Where two robot arm links are screwed together, a gap stays open for a spanner, and this piece closes it afterwards. Heights are from the mating face. The lower link's lip, 115 mm across, ends at 5; the gap runs from there to 12. The upper link then has a neck, 111 mm in diameter, from 12 to 20, and above it is 115 mm again on the upper arm's two ends, but 117 mm on the three joint housings that take the same piece. A rubber band 6.5 mm wide fills the top of the neck later. Before that, the piece must slide up far enough to bare 6 mm above the screws' washers, which end at 5.8. It carries no load, but must keep dirt out and turn up no edge to catch a sleeve. 500 a year.

It has to slide on the neck by hand and stay put once the band is in, so I choose acetal, turned from tube and parted off.

The bore is 111.3 mm, 0.15 mm clear of the neck all round, and the outside is 115 mm, flush with the lip and with the upper arm's ends; a joint housing stands 1 mm farther out all round, above the band. That leaves a wall of 1.85 mm, ample for a piece without load.

The length is a compromise. Closed, it sits from 5.3 to 13.5: 0.3 mm above the lip, and 1.5 mm up the neck so that it stays centred. That makes 8.2 mm. Pushed up against the shoulder at 20, its lower edge is at 11.8, exactly 6 mm above the washers. Any longer and the spanner's room would shrink. The upper edges are broken by 0.3 mm.

CAD program (build123d, mm):

```python
"""Large slider ring."""

import math
from types import SimpleNamespace as Sizes
from build123d import *

EDGE = 0.3
LARGE = Sizes(name="Large", barrel=58.5, branch=57.5, room=54.5, out=78, side=62.5, top=73, rim=44, cap_r=58, cap_wall=2.5, blend=4.5,
              flange_r=54.5, ring=97, screw=4, screw_long=14, ring_tap=11.6, washer=(8, 0.8), keyhole=8.5, twist=9, gap=7, root_r=38.5, band=6.5, tighten=4,
              hub_r=16, rib=3, sector=(19, 43.5), corner=3.5, pocket=(5, 12), slot=10,
              bearing=(20, 85, 16), race_d=62, out_count=8, out_bolts=50, out_screw=(8, 20), cup_bolts=30, cup_screw=(8, 12), dowel=(5, 12), dowels=(50, 32),
              cup_d=62, cup_boss=(40, 3), bulkhead=22, spline=(85, 10), bolts=75, ties=16, tie=(4, 50),
              stator=(94, 57, 20), coil=(83, 60, 5), rotor=(56, 32), ball=(25, 37, 7), ball_split=29, collar_d=28, seal=(32, 4), boss_d=44,
              shaft_end=24, tube=(16, 1.5), tube_ball=(15, 21, 4), ring_hub=21, deck=31, flange_bolts=101, pillar_r=49.5, star_r=24, star_hub=16, board_r=53.5, board_hole=18, spread=1.5,
              wire=2.6, loop=14, phase=(1.9, 5.08), phase_r=39, slip=3, torque=(120, 200), speed=150, size=25, motor="94 x 20, 48 V, 1.8 N m, 12 A", grams=(320, 300, 190, 60, 155, 620, 190))
SMALL = Sizes(name="Small", barrel=38.5, branch=37.5, room=35, out=61.5, side=41, top=57, rim=31, cap_r=37.2, cap_wall=2.2, blend=3,
              flange_r=35, ring=60, screw=3, screw_long=10, ring_tap=6.2, washer=(6, 0.5), keyhole=6.8, twist=12, gap=6, root_r=21.5, band=6, tighten=1.3,
              hub_r=9, rib=2, sector=(11.5, 26), corner=2.2, pocket=(3, 9), slot=8,
              bearing=(11, 55, 14), race_d=35, out_count=6, out_bolts=26, out_screw=(4, 16), cup_bolts=17, cup_screw=(4, 8), dowel=(3, 10), dowels=(26, 18.5),
              cup_d=35, cup_boss=(23, 2.5), bulkhead=17.5, spline=(50, 6), bolts=44, ties=8, tie=(3, 40),
              stator=(52, 31, 13), coil=(48, 33, 4), rotor=(30, 20), ball=(15, 24, 5), ball_split=18, collar_d=17.5, seal=(21, 3), boss_d=29,
              shaft_end=14, tube=(8, 1.2), tube_ball=(7, 11, 3), ring_hub=13, deck=23, flange_bolts=61, pillar_r=29, star_r=14, star_hub=10, board_r=33, board_hole=9, spread=1,
              wire=1.5, loop=8.8, phase=(1.2, 3.5), phase_r=20, slip=0.4, torque=(14, 35), speed=180, size=14, motor="52 x 13, 48 V, 0.2 N m, 3 A", grams=(135, 75, 40, 20, 30, 135, 40))
RIM_SLANT = 15
COUPLING = Sizes(screws=10, first=18, flange=5, play=0.12, index=7, index_screw=2.5, index_long=5, index_slot=(2.6, 3), neck=2, ring_play=0.3, ring_lap=1.5)
RACE_STEP = 2.5
REAR_T = 7
ON_DECK = Sizes(boss=4, star=4.5, star_t=4, pin=6.6, motor_ring=9, output_ring=12, ring_t=2, set_screw=15.4, tube=17.2, board=18)  # heights over the rear flange
BOARD_T = 1.6
CAP_BOSS = 5.4
for j in (LARGE, SMALL):
    j.neck_r = j.branch - COUPLING.neck
    j.slider = (COUPLING.flange + COUPLING.ring_play, COUPLING.flange + j.gap + COUPLING.ring_lap)  # heights from the mating face
    j.neck_top = j.slider[1] + j.band
    j.hub = COUPLING.flange + j.gap - RACE_STEP
    j.end = -j.out + COUPLING.flange + j.gap
    j.cup_z = j.end + j.bearing[2]
    j.spline_z = j.cup_z + j.bulkhead
    j.front_z = j.spline_z + j.spline[1]
    j.front_top = -j.coil[2] + 1
    j.shoulder = j.deck - REAR_T
    j.rear_ball_z = j.deck + ON_DECK.boss - 1 - j.ball[2]
    j.shaft_bore = j.tube[0] + 1.5
    j.pilot_top = j.hub + 6
    j.shaft_top = j.deck + ON_DECK.motor_ring + ON_DECK.ring_t
    j.board_z = j.deck + ON_DECK.board
    j.cap_pillar = round(j.top - CAP_BOSS - j.board_z - BOARD_T)
    j.slot_floor = j.stator[0] / 2 + 2.5
    j.port = Location(Plane((j.side, 0, 0), x_dir=(0, 0, 1), z_dir=(1, 0, 0)))
    j.rim_plane = Plane((0, 0, j.rim)).rotated((0, -RIM_SLANT, 0))


def drill(*patterns):
    """Cuts hole patterns into the part that is being built."""
    for h in patterns:
        with Locations(*[Plane(p, z_dir=h.up) for p in h.at]):
            if h.counterbore:
                CounterBoreHole(h.d / 2, h.counterbore[0] / 2, h.counterbore[1], h.depth)
            elif h.sink:
                CounterSinkHole(h.d / 2, h.sink / 2, h.depth, 90)
            else:
                Hole(h.d / 2, h.depth)
            if h.drilled > h.depth:
                Hole(h.core / 2, h.drilled)


class Round(float):
    """A radius at a corner, where a plain number would be a chamfer."""


def chamfered(points):
    """The corners of an outline; a corner's third number is its chamfer."""
    out = []
    for before, (r, z, *c), after in zip(points[-1:] + points[:-1], points, points[1:] + points[:1]):
        c = [size for size in c if not isinstance(size, Round)]
        for other in (before, after) if c else ():
            t = c[0] / math.dist((r, z), other[:2])
            out.append((r + (other[0] - r) * t, z + (other[1] - z) * t))
        out += [] if c else [(r, z)]
    return out


def section(points):
    """Half the section of a round piece, from its (radius, z) corners."""
    with BuildSketch(Plane.XZ) as half:
        Polygon(*chamfered(points), align=None)
        for r, z, *size in points:
            if size and isinstance(size[0], Round):
                fillet(half.vertices().sort_by_distance((r, z, 0))[0], size[0])
    return half.sketch


def turned(points, *holes):
    """A round piece with its holes."""
    with BuildPart() as piece:
        revolve(section(points), Axis.Z)
        drill(*holes)
    return piece.part


def slider_ring_profile(j):
    (z0, z1), bore = j.slider, j.neck_r + 0.15
    return [(bore, z0), (j.branch, z0), (j.branch, z1, EDGE), (bore, z1, EDGE)]


j = LARGE

result = turned(slider_ring_profile(j))
```
